Pressed by a thumb with at most 20 N, this piece frees a syringe pump's half nut from its screw; let go, it holds the nut down. Take mm from the screw's axis below the nut's centre: x along the screw, y inward, z up. The pusher's outer face is at y -15.5, spanning x -13 to 7 and z -13 to 22, with a way 4.2 wide from z 5.75 to 17.05 that ends at y 12.5. The brass nut, 10 across, has a 4.2 mm slot whose floor passes z 7 and falls inward at 18°, and a 3 mm cross pin at z 11.5; it must rise 0.9, and presses up with 76 N, or 124 N without friction. A return spring, 5.9 inside, 26 long when free and of 1.2 N/mm, seats at y -6.5, z 0. Yearly need is 3,000, wiped with 70% ethanol.

One moulding does three jobs: thumb cap, wedge and lifting cam. Acetal slides on brass without grease, and two mould slides meet round the wedge so that its working faces need no draft.

The wedge is 4 mm thick, with an 18° underside to match the nut. It bears over about 8.2 mm: 124 / (4 x 8.2) = 3.8 N/mm². With friction of 0.1 the nut pushes it back with 76 x (tan 12.3° - 0.1) = 9 N. The spring, 16.5 mm long at rest, gives 9.5 x 1.2 = 11 N. But on a turning screw the thread's friction acts mostly round the screw and hardly holds the nut down. Without it the push is 124 x (tan 12.3° - 0.1) = 15 N: with a slot parallel to the wedge the button would give way and the nut could jump out of the thread. So the slot slopes at only 15° and lies 0.1 mm low, its roof close over the resting pin. The button gives way by less than 0.1 mm and the pin meets the roof, where the push is only 124 x (tan 9.3° - 0.1) = 8 N, less than the spring's. The roof takes (14.6 - 11.5) / (tan 12.3° - tan 9.3°) = 57 N and the wedge the rest. The nut has then risen about 0.07 mm, 0.02 in the slot and 0.05 in the pusher's way, of the 0.9 that frees it. On the thread's 30° flanks this lets the pusher back by 0.07 x tan 30° = 0.04 mm. That is for the sizes as drawn: a roof only 0.05 mm higher over the pin, which a moulding can well have, lets the button give way by 0.9 mm, the nut rise 0.36 mm and the pusher back by 0.2 mm. A level roof would hold more firmly, but at 124 N the thumb would need 12 + 124 x (0.1 + 0.1) = 37 N; at 15° the nut's push helps the thumb. The hold at full thrust has to be tested.

A sloping slot, 3.2 mm wide, lifts the pin. The cap stands 4.5 mm off the pusher, and that stroke raises the nut 4.5 x tan 15° = 1.21 mm, less 0.1 mm by which the slot lies low, 0.1 mm of play and 0.05 mm in the pusher's way: about 0.95 mm, just over the 0.9 it must rise. The spring then gives 17 N. The slot's other end keeps the button from falling out.

The cap is 13 x 31 mm, hollow with 2 mm walls, and a 5.6 mm post inside it centres the spring.

The part in CadQuery (millimetres):

```python
"""Release button. Its origin lies on the screw's axis. Pressed, its slot lifts the nut by the pin; the slot's other end keeps it in the pusher."""

import math
import cadquery as cq

REAR_Y = -46
SCREW_Y = -30.5
DRAFT = 1
WALL = 2.5
BUTTON_W, BUTTON_T, BUTTON_DOWN, BUTTON_UP, BUTTON_WALL, BUTTON_TRAVEL = 13, 5, 11, 20, 2, 4.5
NUT_BORE = 10
WEDGE, WEDGE_T, WEDGE_Z, WEDGE_TIP, WEDGE_PLAY, RAMP_Z, TAKE_UP = 18, 4, (5.8, 17), 7.5, 0.2, 7, 1.5
SLOT_SLOPE, SLOT_DROP = 15, 0.1  # flatter than the wedge, and low, so that the slot's roof keeps the resting pin down
PIN_D = 3
PIN_Z = 11.5
BUTTON_REACH = SCREW_Y - REAR_Y + BUTTON_TRAVEL


def tan(degrees):
    return math.tan(math.radians(degrees))


def button_cap(inset=0):
    radius, centre = BUTTON_W / 2 - inset, BUTTON_UP - BUTTON_W / 2
    return (
        cq.Workplane("XZ", origin=(0, -BUTTON_REACH, 0))
        .moveTo(-radius, inset - BUTTON_DOWN)
        .lineTo(radius, inset - BUTTON_DOWN)
        .lineTo(radius, centre)
        .threePointArc((0, centre + radius), (-radius, centre))
        .close()
        .extrude(BUTTON_T - inset, taper=DRAFT)
        .faces("<Y")
        .edges()
        .fillet(0.8)
    )


root, step, (low, high) = 1 - BUTTON_REACH - BUTTON_T, -NUT_BORE / 2 - BUTTON_TRAVEL - 0.3, WEDGE_Z

# the wedge
slot_start, slot_end = -BUTTON_TRAVEL - 0.2, TAKE_UP
slot_middle = (slot_start + slot_end) / 2
slot_length = (slot_end - slot_start) / math.cos(math.radians(SLOT_SLOPE))
slot_width = PIN_D + WEDGE_PLAY
wedge = (
    cq.Workplane("YZ")
    .polyline([
        (root, low),
        (step, low),
        (step, RAMP_Z - step * tan(WEDGE)),
        ((RAMP_Z - low) / tan(WEDGE), low),
        (WEDGE_TIP, low),
        (WEDGE_TIP, high),
        (root, high),
    ])
    .close()
    .moveTo(slot_middle, PIN_Z - SLOT_DROP - slot_middle * tan(SLOT_SLOPE))
    .slot2D(slot_length + slot_width, slot_width, -SLOT_SLOPE)
    .extrude(WEDGE_T / 2, both=True)
)
window_start, window_end = 2 - BUTTON_REACH, step - WALL
window = (
    cq.Workplane("YZ")
    .moveTo((window_start + window_end) / 2, (low + high) / 2)
    .rect(window_end - window_start, high - low - 2 * WALL)
    .extrude(WEDGE_T, both=True)
    .edges("|X")
    .fillet(1)
)

# centres the spring
spring_cone = cq.Workplane(
    obj=cq.Solid.makeCone(2.8, 2.7, BUTTON_T - 1, cq.Vector(0, root, 0), cq.Vector(0, 1, 0))
)

key = cq.Workplane("XZ", origin=(-BUTTON_W / 2, -BUTTON_REACH, 0)).rect(2, 5).extrude(3)

result = (
    button_cap()
    .cut(button_cap(BUTTON_WALL))
    .union(wedge.cut(window))
    .union(spring_cone)
    .union(key)
)
```
